This is the visible top of a powered lid on an indoor waste robot, 200 a year. It closes over a plastic inner shell whose flat flange is 678 x 470 mm, with 85 mm corners and sides bowed to a 2,600 mm radius. Heights count from the flange's underside: the skin sits at 2.8 mm, eight bonding blocks reach 10.8 mm with their faces 4.1 mm inside the flange's edge, and cables inside reach 45.3 mm. Six screws with heads up to 9.5 mm are fitted from above, then hidden. Measured from the lid's middle, they lie 185 mm toward the hinge at 32 and 50 mm to each side, and on the centreline at 149 and 167 mm. Two cables in one 8 mm grommet leave the hinge-side wall 165 mm left of centre as seen from the front, 11.5 mm up. Hands push the lid with up to 30 N, and it is wiped daily.

A large, smooth, light cover in small numbers suits thermoforming. I form white ABS over a raised tool to a 2.5 mm wall, then trim and drill it.

The outline follows the flange, so the two shells meet in one line. The top stands at 50 mm, which puts its inside at 47.5 mm, 2.2 mm above the cables.

The walls lean 3 degrees so that the skin leaves its tool. A 34 mm radius leads into the top and leaves no sharp edge for a hand. It starts 18 mm up, so the wall is still straight where the bonding blocks end at 10.8 mm. There the wall leaves about 1 mm for adhesive.

Six 12 mm holes let the screws and their 9.5 mm heads through, and snap-in plugs hide them afterwards. An 8 mm hole in the hinge-side wall takes the cables' grommet.

The part in OpenSCAD (millimetres):

```openscad
// Lid outer skin. Heights count from the flange's underside. The hinge is toward +y, and the origin lies 5 mm from the lid's middle toward it.

$fn = 96;
eps = 0.01;

LID_CABLE_X = -165;
GROMMET_HOLE = 8;
LID_X = 339;
LID_Y = [-240, 230];
LID_R = 85;
LID_BOW = 2600;
LID_H = 50;
LID_EDGE_R = 34;
LID_WALL = 2.5;
LID_DRAFT = 3;
DISH_WALL = 2.7;
ARM_X = 41;
ARM_POST_Y = [168, 192];
ARM_SCREWS = 18;
CLEVIS_SCREWS = 18;
LID_PIN = [153, 1009];
BOND = 0.1;  // film of adhesive on the inner skin
FLANGE_Z = DISH_WALL + BOND;
LID_PLUG_HOLE = 12;  // hole in the panel

// Centres of the front, right, rear and left sides' bows.
BOW_CENTRES = [
    [0, LID_Y[0] + LID_BOW],
    [LID_X - LID_BOW, 0],
    [0, LID_Y[1] - LID_BOW],
    [LID_BOW - LID_X, 0]
];

function rise(run, degrees) = run * tan(degrees);

function heading(v) = atan2(v[1], v[0]);

// An anticlockwise arc without its last point, where the next arc starts.
function arc(centre, radius, start, end) =
    let (steps = $fn / 4, sweep = (end - start + 360) % 360)
    [for (i = [0 : steps - 1])
        let (a = start + sweep * i / steps)
        centre + radius * [cos(a), sin(a)]];

// Centre of the round corner between side k and the next one.
function corner_centre(k) =
    let (p = BOW_CENTRES[k], half = (BOW_CENTRES[(k + 1) % 4] - p) / 2)
    p + half + [-half[1], half[0]] * sqrt(pow((LID_BOW - LID_R) / norm(half), 2) - 1);

// The round-cornered outline with bowed sides, anticlockwise from the front right corner.
function lid_plan(inset = 0) = [
    for (k = [0 : 3])
        let (
            side = BOW_CENTRES[k],
            next_side = BOW_CENTRES[(k + 1) % 4],
            corner = corner_centre(k),
            next_corner = corner_centre((k + 1) % 4),
            a = heading(corner - side),
            b = heading(corner - next_side),
            c = heading(next_corner - next_side)
        )
        each concat(
            arc(corner, LID_R - inset, a, b),
            arc(next_side, LID_BOW - inset, b, c)
        )
];

// The wall's section as [inset, z]: the drafted side, then the rounded top edge.
function lid_section(wall, base) =
    let (
        r = LID_EDGE_R - wall,
        z = LID_H - LID_EDGE_R,
        inset = wall + rise(z, LID_DRAFT) + r / cos(LID_DRAFT),
        steps = $fn / 4
    )
    concat(
        [[wall + rise(base, LID_DRAFT), base]],
        [for (i = [0 : steps])
            let (a = LID_DRAFT + (90 - LID_DRAFT) * i / steps)
            [inset - r * cos(a), z + r * sin(a)]]
    );

// The outer skin as a solid from height base up; with a wall, the room under it.
module lid_dome(wall = 0, base = 0) {
    section = lid_section(wall, base);
    n = len(lid_plan());
    rings = len(section);
    polyhedron(
        points = [for (s = section) for (p = lid_plan(s[0])) [p[0], p[1], s[1]]],
        faces = concat(
            [[for (i = [0 : n - 1]) i]],
            [for (k = [0 : rings - 2]) for (i = [0 : n - 1])
                let (j = (i + 1) % n)
                [k * n + i, (k + 1) * n + i, (k + 1) * n + j, k * n + j]],
            [[for (i = [n - 1 : -1 : 0]) (rings - 1) * n + i]]
        ),
        convexity = 2
    );
}

// Where the cables leave the lid's hinge-side wall; its z points out.
module lid_cable_port() {
    z = LID_WALL + 9;
    radius = LID_BOW - rise(z, LID_DRAFT);
    swing = asin(LID_CABLE_X / LID_BOW);
    translate([0, LID_Y[1] - LID_BOW, z])
        rotate(-swing)
            translate([0, radius, 0])
                rotate([LID_DRAFT - 90, 0, 0])
                    children();
}

// The points, and their mirror images across x = 0.
function both(points) = [for (p = points) for (side = [-1, 1]) [side * p[0], p[1]]];

ARM_BOLTS = both([for (side = [-1, 1])
    [ARM_X + side * ARM_SCREWS / 2, (ARM_POST_Y[0] + ARM_POST_Y[1]) / 2]]);
CLEVIS_BOLTS = [for (side = [-1, 1]) [0, LID_PIN[0] + side * CLEVIS_SCREWS / 2]];
LID_PLUGS = concat(ARM_BOLTS, CLEVIS_BOLTS);  // a key reaches these screws through plugged holes

difference() {
    lid_dome(base = FLANGE_Z);
    lid_dome(LID_WALL, FLANGE_Z - 1);
    lid_cable_port()
        cylinder(d = GROMMET_HOLE, h = 4 * LID_WALL, center = true);
    for (p = LID_PLUGS)
        translate([p[0], p[1], LID_H - 2 * LID_WALL])
            cylinder(d = LID_PLUG_HOLE, h = 2 * LID_WALL + eps);
}
```
